A ball slide needs a retainer to space the 2.5 mm balls between its fixed rail and its middle rail. Datum: the front face of a stop plate on the fixed rail (16 mm long, 9 mm wide), at mid-height; x forward, z from the fixed rail's back.

The balls run at y ±17.72, z 6. The two webs face each other at z 1.21 and 1.95. The retainer travels 173 mm, half as far as the middle rail. A rivet end at x 250.2 limits its way out and the plate its way back. A lock toe also passes along the middle, within y ±8.

With the slide out, the middle rail's rear end is at x −32, and 196 N hangs 412 mm ahead of the retainer's front end. The balls carry this as a couple; the retainer takes no blow. It runs in grease. We need 120,000 a year.

Only 0.74 mm is free between the webs, so the retainer is a channel of 0.38 mm galvanised strip with 0.18 mm of air on each side. It is pierced and roll formed, and needs no plating.

The load is a couple, so the balls belong at the ends. In a length of 258 mm each side has 11 balls in front and 7 behind, at 4.5 mm pitch. The group centres are 212 mm apart, which gives about 600 N and 410 N, or 55 to 60 N a ball if shared evenly.

The rear is forked by a 17 mm wide slot, which straddles the stop plate and lets the toe through. The slot's root stops 0.2 mm short of the plate, and the front end 0.2 mm short of the rivet after 173 mm.

Pockets are 2.4 mm across, so a ball can't fall inwards. Nothing holds it outwards until the raceway is on, so the retainer must be filled on a nest.

CAD program (FreeCAD, mm):

```python
"""Outer retainer. It is forked round the stop plate, which ends its way back; a rivet ends its way out.

Here x = 0 lies 300 mm ahead of the stop plate's front face, so that face is at x = -300.
"""

import FreeCAD as App
import Part
from FreeCAD import Vector

T = 1.21
CAGE_T = 0.38
CAGE_R = 0.31
PLAY = 0.2
SLIDE_H = 40.4
BALL = 2.5
BALL_Z = 6
RACE_R = BALL / 2 + 0.02
MIDDLE_Z = 1.95
OUTER_BALL_Y = SLIDE_H / 2 - T - RACE_R
MIDDLE_X = (-678, -14)
MIDDLE_STROKE = 346
OUTER_CAGE_X = (-481, -223)
OUTER_BALLS = [end + way * (5 + 4.5 * i) for end, way, count in zip(OUTER_CAGE_X, (1, -1), (7, 11)) for i in range(count)]
CAGE_INSET = 0.55 + CAGE_T / 2 + CAGE_R  # from the balls to the bend of their retainer's flange
PLATE_L = 16
PLATE_X = (MIDDLE_X[0] + PLATE_L / 2, MIDDLE_X[0] + 1.5 * PLATE_L + MIDDLE_STROKE)
LANE_Y = 8.5


def trough(span, half, low, high, radius):
    """A block along x, rounded along its lower edges."""
    block = Part.makeBox(span[1] - span[0], 2 * half, high - low, Vector(span[0], -half, low))
    edges = [e for e in block.Edges if e.BoundBox.ZMax < low + 0.01 and e.BoundBox.YLength < 0.01]
    return block.makeFillet(radius, edges)


def retainer(span, web, z, balls):
    """A thin channel whose flanges space the balls. Its pockets are smaller than they, and keep them in their raceway."""
    inside = web + CAGE_R
    top = BALL_Z + 2
    pockets = [
        Part.makeCylinder((BALL - 0.1) / 2, SLIDE_H, Vector(x, -SLIDE_H / 2, BALL_Z), Vector(0, 1, 0))
        for x in balls
    ]
    channel = trough(span, inside + CAGE_T, z, top, CAGE_R + CAGE_T).cut(
        trough((span[0] - 1, span[1] + 1), inside, z + CAGE_T, top + 1, CAGE_R)
    )
    return channel.cut(pockets)


z = (T + MIDDLE_Z - CAGE_T) / 2
fork_x = (OUTER_CAGE_X[0] - 2, PLATE_X[1] + PLATE_L / 2 + PLAY)
fork = Part.makeBox(fork_x[1] - fork_x[0], 2 * LANE_Y, BALL_Z, Vector(fork_x[0], -LANE_Y, 0))
fork = fork.makeFillet(
    1, [e for e in fork.Edges if e.BoundBox.XMin > fork_x[1] - 0.01 and e.BoundBox.YLength < 0.01]
)

result = retainer(OUTER_CAGE_X, OUTER_BALL_Y - CAGE_INSET, z, OUTER_BALLS).cut(fork)
Part.show(result)
```
